Design the pivot pin for the forked joints of a robot's linkage. Three joints in each robot use it, so 600 are needed a year. Measure along the pin from the middle of the eye.

- Two taper roller bearings 30 x 55 x 17 mm stand with their outer ends at ±20 mm, and a spacer ring with grease holes lies between them.
- The fork's cheeks run from 32 to 58 mm on both sides, bored 40 mm in line.
- On the negative side a sleeve, 30 mm inside and 40 mm outside, fills the cheek from -20 to -55 mm. A cap bears on it and pulls the pin with one M10 screw in the axis.
- On the positive side a cover reaches in to 55 mm. A grease nipple M10 x 1 must be reached through it.
- A seal lip for a 40 mm shaft runs at 21 to 28 mm.
- Load across the pin: 26 kN in service, 65 kN in a rare crash. Swing: up to 165°.

One screw has to clamp the bearings without pulling the fork's cheeks together. I therefore give the pin a single shoulder at 20 mm. The screw clamps cap, sleeve, both bearings and spacer against it, and the thick end floats in its cheek with 0.04 mm of play.

The pin is 108 mm long. It is 30 mm across up to the shoulder and 40 mm beyond, where the seal also runs. Each end stops 1 mm short of cap and cover, so the screw pulls on the bearings and not on the pin's end face.

In the crash each side carries 32.5 kN on a lever of about 33.5 mm: 1.09 kN m on a section of 2,630 mm³ gives 415 MPa. Tempered 42CrMo4 stands this with no later heat treatment. The pin is turned, and its seats are ground between centres.

Grease enters at the thick end, runs down a 9 mm hole, and leaves through a 3 mm cross hole under the spacer.

CAD program (CadQuery, mm):

```python
"""Link pin."""

import cadquery as cq

LEAD_IN = 1
PLAY = 0.04
PITCH = {3: 0.5, 4: 0.7, 5: 0.8, 6: 1, 8: 1.25, 10: 1.5, 12: 1.75, 16: 2, 20: 2.5, 24: 3}
bore, width, land = 30, 17, 40  # land: the shaft under its lip seal
back, fork = 3, 58  # back, fork: half widths of shoulder and fork
CAP_PILOT = 3
PIN_SHORT = 1
GREASE_NIPPLE_PITCH = 1
GREASE_NIPPLE_D = 10  # thread, major diameter


def engaged(m):
    """Depth of a tapped hole that takes 1.5 diameters of screw."""
    return round(1.5 * m + 2.5 * PITCH[m] + 1)


# One screw clamps cap, sleeve, cone, spacer, cone and the pin's shoulder solid, on one cheek; the thick end floats in the other cheek.
end = fork - CAP_PILOT - PIN_SHORT
reach = back + width
r_thin, r_seat, r_thick = (bore - PLAY) / 2, bore / 2, (land - PLAY) / 2

blank = (
    cq.Workplane("XZ")
    .polyline([
        (0, -end),
        (r_thin - LEAD_IN, -end),
        (r_thin, -end + LEAD_IN),
        (r_thin, -reach),
        (r_seat, -reach),
        (r_seat, reach),
        (r_thick - LEAD_IN, reach),
        (r_thick, reach + LEAD_IN),
        (r_thick, end - LEAD_IN),
        (r_thick - LEAD_IN, end),
        (0, end),
    ])
    .close()
    .revolve(360, (0, 0, 0), (0, 1, 0))
)

# Grease goes from a nipple in the thick end to a cross hole under the spacer.
outlet = back - 3
screw_depth = engaged(10)

result = (
    blank
    .faces("<Z").workplane()
    .cboreHole(10 - PITCH[10], 10, screw_depth, screw_depth + 3 * PITCH[10])
    # The thread for a nipple, and the hole that leads on from it.
    .faces(">Z").workplane()
    .cboreHole(GREASE_NIPPLE_D - GREASE_NIPPLE_PITCH, GREASE_NIPPLE_D, 9, end - outlet + 2)
    .cut(cq.Workplane("YZ", origin=(0, 0, outlet)).circle(3 / 2).extrude(bore))
)
```
